One of the two hinged digging halves of a hand-driven post hole digger. It holds a handle, carries the pivot and cuts and grips soil. Heights are from the pivot axis; distances outward are from the tool's centre plane, which contains that axis.

- Handle: 38 mm ash pole, its axis 51 mm outward, ending 60 mm below the pivot. Damp swells it by about 0.8 mm.
- Handle bolts: two M6 carriage bolts, 16 mm above and 31 mm below the pivot, pointing at the centre plane; necks 6 mm square.
- Pivot: M8 bolt, clamping this part on the ends of a 12 mm sleeve, 44 mm long.
- Opposite half: its ears lie between this part's, 43.2 mm over their outsides. Its blade is 104 mm wide and must enter this one as each half swings 7.9 degrees.
- Cutting tip: 300 mm below the pivot.
- Loads: 550 N across the tip; 1,000 N along the blade.
- Mass: at most 0.9 kg.
- Wet, stony soil; 20,000 a year.

The part needs a hard edge, a stiff throat and a socket, all under 0.9 kg. One pressing in 2 mm C45 sheet gives all three without a weld. It is formed soft, hardened to about 45 HRC, then zinc plated and baked. At 3 mm it would weigh over 1.1 kg.

The socket is a U, 39.2 mm wide inside, so a swollen pole still fits. Its walls step out by 2.4 mm each to set the ears 44 mm apart, on the sleeve's ends and 0.4 mm clear of the opposite ears on each side. The ears have 8.5 mm holes for the M8 bolt.

A long throat widens the U into a half-elliptic trough, 108 mm wide inside, so the 104 mm blade enters with 2 mm a side. The tip is rounded, with a bevel on the hollow side and a 0.5 mm land. The bevel lies at 30 degrees to the centre plane; as the blade leans in by 3, the edge is 33 degrees.

Square 6.6 mm holes stop the carriage bolts turning, and a pressed flat at each gives the head a seat on the round back.

The part in FreeCAD (millimetres):

```python
"""Outer scoop, lying on its back: the origin is on the pivot, +x runs down to the tip and -z outward to the back."""

from math import cos, hypot, pi, radians, sin, tan
import FreeCAD as App
import Part
from FreeCAD import Vector

HANDLE_D = 38
HANDLE_OFFSET = 51  # pivot to the handle's axis
BOLT_XS = (-16, 31)
BOLT_HOLE, SQUARE_R = 6.6, 0.8  # ISO 273 clearance for M6; square in the scoops, for the ISO 8678 neck
PAD_D, PAD_RISE, PAD_FLANK = 11, 0.5, 4  # pressed flat under each bolt head, measured inside
SHEET = 2
BACK = -HANDLE_OFFSET - HANDLE_D / 2  # inside of the socket's back
EAR_R, EAR_Z = 35, -22
EAR_PLAY = 0.4  # on each side, between the nested ears
BED_R = HANDLE_D / 2 + 0.2  # curve of the socket's back
SOCKET_HALF = HANDLE_D / 2 + 0.6  # half the width of either socket, with room for damp wood
JOGGLE, JOGGLE_RUN = SHEET + EAR_PLAY, 28  # the outer ears step out above the handle's axis
OUTER_HOLE = 8.5
NOTCH, NOTCH_R = (30, -8), 15  # where the ear runs into the throat
WAIST_X, WAIST_R = 125, 100  # where the throat's edge runs into the blade's
EDGE_Z = -29  # side edges of the blade
SHOULDER_X, SHOULDER_R = 220, 125  # they round off toward the tip
TIP_X, TIP_LENGTH = 300, 38
INNER_BLADE = 50  # half the width inside the trough
BLADE_PLAY = 2  # on each side, so that the inner blade's edges pass inside the outer's
OUTER_BLADE = INNER_BLADE + SHEET + BLADE_PLAY
BLADE_DEPTH = 34  # of the half ellipse that either trough follows
BLADE_LEAN = 3  # toward the other blade
THROAT_X, BLADE_X, THROAT_STEPS = 40, 160, 12  # the throat blends the socket into the blade
BLADE_RISE = 5.5  # of the blade's back over the socket's, where the throat ends
BEVEL, LAND = 30, 0.5  # cutting edge, ground on the inside of the trough
BEVEL_R = 130  # path of the wheel, which runs out at the shoulders
FORM_TOP, FORM_OVER = 25, 10  # the pressed form, above the pivot and beyond each end
BLADE_BACK, BLADE_SLOPE = BACK + BLADE_RISE, tan(radians(BLADE_LEAN))
TIP_Z = BLADE_BACK + (TIP_X - BLADE_X) * BLADE_SLOPE - SHEET + LAND
SOCKET_DEPTH = SOCKET_HALF**2 / BED_R


def bezier(*poles):
    """An edge along the Bezier curve with these poles."""
    curve = Part.BezierCurve()
    curve.setPoles(list(poles))
    return curve.toShape()


def u_section(blade, joggle, wall, f):
    """The outline of a filled U, half an ellipse with two upright walls, at the share f of the throat's length."""
    x = THROAT_X + f * (BLADE_X - THROAT_X)
    widened, deepened = 1 - (1 - f) ** 3 * (1 + 3 * f), f**3 * (10 - 15 * f + 6 * f**2)  # S-curves, 0 to 1
    flare = 12 * f * (1 - f) ** 2 * (blade - SOCKET_HALF) / (BLADE_X - THROAT_X)  # slope of the walls
    width = SOCKET_HALF + widened * (blade - SOCKET_HALF) + wall * hypot(1, flare)
    depth = SOCKET_DEPTH + deepened * (BLADE_DEPTH - SOCKET_DEPTH) + wall
    foot = BACK + widened**3 * (BLADE_RISE + (x - BLADE_X) * BLADE_SLOPE) - wall + depth  # of the walls
    ear, middle = width + joggle, foot + JOGGLE_RUN / 2

    center, above = Vector(x, 0, foot), Vector(x, 0, foot + depth)
    left, right = Vector(x, -width, foot), Vector(x, width, foot)
    if width > depth:
        trough = Part.Ellipse(right, above, center).toShape(pi, 2 * pi)
    else:  # the major axis stands upright
        trough = Part.Ellipse(above, left, center).toShape(pi / 2, 3 * pi / 2)

    ear_left, ear_right = Vector(x, -ear, foot + JOGGLE_RUN), Vector(x, ear, foot + JOGGLE_RUN)
    top_left, top_right = Vector(x, -ear, FORM_TOP), Vector(x, ear, FORM_TOP)
    return Part.Wire(
        [
            trough,
            bezier(right, Vector(x, width, middle), Vector(x, ear, middle), ear_right),
            Part.makeLine(ear_right, top_right),
            Part.makeLine(top_right, top_left),
            Part.makeLine(top_left, ear_left),
            bezier(ear_left, Vector(x, -ear, middle), Vector(x, -width, middle), left),
        ]
    )


def pad(wall):
    """A flat with flanks of 45 degrees, pressed out below z = 0: its inside, or with wall its outside."""
    flat = PAD_D / 2 + wall * tan(radians(45 / 2))
    return Part.makeCone(flat, flat + PAD_FLANK, PAD_FLANK, Vector(0, 0, -PAD_RISE - wall))


def form(blade, joggle, wall=0):
    """Socket, throat and blade as one filled body: the scoop's inside, or with wall its outside."""
    throat = [u_section(blade, joggle, wall, step / THROAT_STEPS) for step in range(THROAT_STEPS + 1)]
    run = TIP_X - BLADE_X + FORM_OVER
    socket = Part.Face(throat[0]).extrude(Vector(-(THROAT_X + EAR_R + FORM_OVER), 0, 0))
    trough = Part.Face(throat[-1]).extrude(Vector(run, 0, run * BLADE_SLOPE))
    body = Part.makeLoft(throat, True, False, False, 8).fuse(socket).fuse(trough)
    for x in BOLT_XS:
        body = body.fuse(pad(wall).translated(Vector(x, 0, BACK)))
    return body


def across(edges, half):
    """Extrude an outline in the XZ plane by half to each side."""
    face = Part.Face(Part.Wire(edges))
    return face.extrude(Vector(0, 2 * half, 0)).translated(Vector(0, -half, 0))


blade = OUTER_BLADE
joggle = JOGGLE
pivot_hole = OUTER_HOLE

outside, inside = form(blade, joggle, SHEET), form(blade, joggle)
floor = BACK - 2 * SHEET

# ears and side edges
ear_back, ear_front = Vector(-EAR_R, 0, EAR_Z), Vector(EAR_R, 0, EAR_Z)
floor_back, floor_front = Vector(-EAR_R, 0, floor), Vector(EAR_R, 0, floor)
ears = across(
    [
        Part.makeLine(floor_back, ear_back),
        Part.Arc(ear_back, Vector(0, 0, EAR_Z + EAR_R), ear_front).toShape(),
        Part.makeLine(ear_front, floor_front),
        Part.makeLine(floor_front, floor_back),
    ],
    2 * blade,
)
notch = Vector(NOTCH[0], 0, NOTCH[1])
waist = Vector(WAIST_X, 0, EDGE_Z)
shoulder = Vector(SHOULDER_X, 0, EDGE_Z)
shoulder_middle = shoulder + Vector(SHOULDER_R * sin(pi / 4), 0, -SHOULDER_R * (1 - cos(pi / 4)))
shoulder_end = shoulder + Vector(SHOULDER_R, 0, -SHOULDER_R)
corner = Vector(NOTCH[0], 0, EDGE_Z - SHOULDER_R)
side = across(
    [
        Part.makeLine(notch, waist),
        Part.makeLine(waist, shoulder),
        Part.Arc(shoulder, shoulder_middle, shoulder_end).toShape(),
        Part.makeLine(shoulder_end, corner),
        Part.makeLine(corner, notch),
    ],
    2 * blade,
)
side = side.fuse(ears).removeSplitter()
for point, radius in ((notch, NOTCH_R), (waist, WAIST_R)):
    nearest = min(side.Edges, key=lambda edge: edge.CenterOfMass.distanceToPoint(point))
    side = side.makeFillet(radius, [nearest])

# round tip
tip_start = TIP_X - TIP_LENGTH
tip_ellipse = Part.Ellipse(
    Vector(tip_start, blade + SHEET, floor),
    Vector(tip_start - TIP_LENGTH, 0, floor),
    Vector(tip_start, 0, floor),
)
tip = Part.makeBox(2 * tip_start, 3 * blade, -2 * floor, Vector(-tip_start, -1.5 * blade, floor)).fuse(
    Part.Face(Part.Wire([tip_ellipse.toShape()])).extrude(Vector(0, 0, -2 * floor))
)

# bevel
bevel = Part.makeCone(
    BEVEL_R, BEVEL_R - TIP_Z / tan(radians(BEVEL)), -TIP_Z, Vector(TIP_X + BEVEL_R, 0, TIP_Z)
)

pivot = Part.makeCylinder(pivot_hole / 2, 4 * blade, Vector(0, -2 * blade, 0), Vector(0, 1, 0))

# square holes keep the handle bolts from turning
bolt_holes = []
for x in BOLT_XS:
    hole = Part.makeBox(BOLT_HOLE, BOLT_HOLE, -floor, Vector(x - BOLT_HOLE / 2, -BOLT_HOLE / 2, floor))
    upright = [edge for edge in hole.Edges if edge.BoundBox.ZLength > 1]
    bolt_holes.append(hole.makeFillet(SQUARE_R, upright))

result = outside.cut(inside).common(side).common(tip).cut(bevel).cut(pivot)
for hole in bolt_holes:
    result = result.cut(hole)
result = result.removeSplitter()
Part.show(result)
```
